- Steers fan air through two processor sinks and onto the memory of a server.
- Datum: chassis centre (x), front face (y), underside (z).
- Side walls: 1 thick, inner faces at x ±221; below z 65 they slope in at 45°, to x ±217 at z 61. The cover's sides hang outside them, inner faces at x ±222.2. Each wall has notches 12.4 wide at y 262 and 325, with their floors at z 73.5.
- Fan cage: rear face at y 236; end blocks beyond x ±198, back to y 246.5; a tab 16 wide at the centre, back to y 250.5.
- Sinks: x 65 to 141 on both sides, from y 303, top at z 70.2.
- Memory: x -51 to 51, and 155 to 202 on both sides; y 251 to 385, top at z 40.
- Cover latch pocket above: underside at z 78.5, 19 wide, y 237 to 322.
- Lifts out without tools; slot markings must be readable through it.
- Air up to 50 °C, flame-retardant.
- 200,000 a year.

Air takes the easiest way, which here is over the low memory modules. The baffle closes that way and leaves the tall sinks an open channel.

It is a 2 mm deck at z 73.5, 3.3 mm above the fins. Three troughs hang from it over the front part of the memory, down to z 43, which leaves 3 mm above the modules. Their front faces slope at about 45°, to turn the air down rather than stop it. Between the troughs, 86 mm stays open for each 76 mm sink.

Clear flame-retardant polycarbonate lets the technician read the slots. The troughs and ribs taper, so they leave the injection mould freely, and the walls stay near 2 mm throughout.

Four tabs, 12 mm wide, rest in the wall notches. Their seat is short: only 0.7 mm of each lies on the wall, while the deck has 1 mm of room sideways. With the cover off, tabs alone could slip off on one side and let a trough down onto the memory. So each tab has a 1.2 mm rib beneath it, from the trough's side out to x 220, with a 45° foot that stands on the wall's slope, from z 62 at x 218 to z 64 at x 220. The two slopes centre the deck. Even pushed the full 1 mm over, it sinks only 1 mm on the side it leaves, and 2 mm stays above the modules. The deck is narrower at the front to clear the fan cage's end blocks, and is slotted around its centre tab.

Nothing clips it down. Air pressure may lift it. The latch pocket stops the front after 3 mm, but the rear edge can rise further; this needs a test.

The model, in FreeCAD:

```python
"""Baffle. A clear deck with three troughs that press the air down onto the memory."""

import FreeCAD as App
import Part
from FreeCAD import Vector

BAND = 222
POST_Y = 246
POST_TAB_W = 16
BAFFLE_Y, BAFFLE_Z, BAFFLE_LOW, BAFFLE_TAB_Y = (238, 337), 73.5, 43, (262, 325)


def rect(u0, u1, v0, v1, z):
    """Draws a rectangle at height z from its limits."""
    return Part.makePolygon([
        Vector(u0, v0, z), Vector(u1, v0, z), Vector(u1, v1, z), Vector(u0, v1, z), Vector(u0, v0, z),
    ])


def baffle_troughs(inset):
    y0, y1 = BAFFLE_Y
    troughs = []
    for x0, x1, start in ((-214, -146, y0 + 12), (-60, 60, y0 + 17), (146, 214, y0 + 12)):
        low = rect(
            x0 + 1 + inset, x1 - 1 - inset, start + 30 + inset / 2, y1 - 2 - inset,
            BAFFLE_LOW + inset,
        )
        top = rect(
            x0 + inset, x1 - inset, start + inset / 2, y1 - 1 - inset,
            BAFFLE_Z + inset,
        )
        troughs.append(Part.makeLoft([low, top], True, True))
    return troughs


def tab_ribs():
    """A rib beneath each tab; its foot stands on the 45-degree slope of the side wall."""
    ribs = []
    for y in BAFFLE_TAB_Y:
        x = 213  # starts within the trough's side
        profile = Part.makePolygon([
            Vector(x, y - 0.6, BAFFLE_Z + 1),
            Vector(x, y + 0.6, BAFFLE_Z + 1),
            Vector(x, y + 0.5, 62),
            Vector(x, y - 0.5, 62),
            Vector(x, y - 0.6, BAFFLE_Z + 1),
        ])
        rib = Part.Face(profile).extrude(Vector(7, 0, 0))
        foot = max(rib.Edges, key=lambda e: e.CenterOfMass.x - e.CenterOfMass.z)
        rib = rib.makeChamfer(2, [foot])
        ribs += [rib, rib.mirror(Vector(0, 0, 0), Vector(1, 0, 0))]
    return ribs


(y0, y1), z, wall = BAFFLE_Y, BAFFLE_Z, 2


def plate(u0, u1, v0, v1):
    """A plate as thick as the deck, from its limits."""
    return Part.makeBox(u1 - u0, v1 - v0, wall, Vector(u0, v0, z))


deck = plate(-192, 192, y0, y1).multiFuse(
    [plate(-220, 220, y0 + 11, y1)]
    + [plate(-BAND + 0.3, BAND - 0.3, y - 6, y + 6) for y in BAFFLE_TAB_Y]
)

baffle = deck.multiFuse(baffle_troughs(0) + tab_ribs())
for trough in baffle_troughs(wall):
    baffle = baffle.cut(trough)
baffle = baffle.cut(plate(-POST_TAB_W / 2 - 2, POST_TAB_W / 2 + 2, y0, POST_Y + 6))

result = baffle.removeSplitter()
Part.show(result)
```
